The hollow foot of a robot arm is closed from below by a steel plate, so that coolant running under the foot stays out of the wiring. We need the seal between them.

Interfaces, all about the foot's centre:
- a flat recess, 326 mm in diameter and 7 mm deep, round an opening of 298 mm;
- the plate, 324 mm in diameter and 2 mm thick, lies in the recess;
- six M4 button-head screws, heads 2.2 mm high, evenly spaced on a 312 mm circle, pass through plate and seal;
- nothing may stand out below the foot.

Coolant, oil and chips are present. The plate comes off now and then for work on the cables. 400 a year.

The land is only 14 mm wide and the screws stand in its middle, so the seal has to go round them. A flat ring does that: 324 mm outside like the plate, 298 mm inside like the opening, with six 6.5 mm holes. 2.75 mm of rubber is left outside each hole and 3.75 mm inside it.

NBR stands coolant and oil. But a solid ring, 1 mm thick and squeezed by 20% to 0.8 mm at the screws, would not keep coolant out between them. Solid NBR takes about 1 MPa for that squeeze, or 13 N on each millimetre of the ring, and this would bow the 2 mm plate by about 4 mm between screws 156 mm apart, where the squeeze is only 0.2 mm.

So I make the ring of closed-cell NBR sponge, 3 mm thick. Its holes take a steel spacer round each screw, 6 mm outside, 4.3 mm inside and 2 mm long. Squeezed by 1 mm, the sponge presses with less than 0.1 MPa and bows the plate by less than 0.4 mm, so it stays squeezed all round. Spacer, plate and screw head take 2 + 2 + 2.2 = 6.2 mm of the 7 mm recess, so the heads stay 0.8 mm inside the foot.

It is cut from sheet by the knife of a plotter, which needs no die for 400 a year. A laser won't do: NBR sponge is often blended with PVC, which gives off hydrogen chloride when burnt.

The part in CadQuery (millimetres):

```python
"""Bottom gasket."""

import cadquery as cq

SPACER_HOLE = 6.5  # for the steel spacers round the screws, 6 mm outside
GASKET = 3  # closed-cell sponge, free; the spacers stop the plate at 2 mm
BOTTOM_RECESS = 326
BOTTOM_OPENING = 298
BOTTOM_SCREWS = 312

result = (
    cq.Workplane("XY")
    .circle(BOTTOM_RECESS / 2 - 1)
    .circle(BOTTOM_OPENING / 2)
    .polarArray(BOTTOM_SCREWS / 2, 30, 360, 6)
    .circle(SPACER_HOLE / 2)
    .extrude(GASKET)
)
```
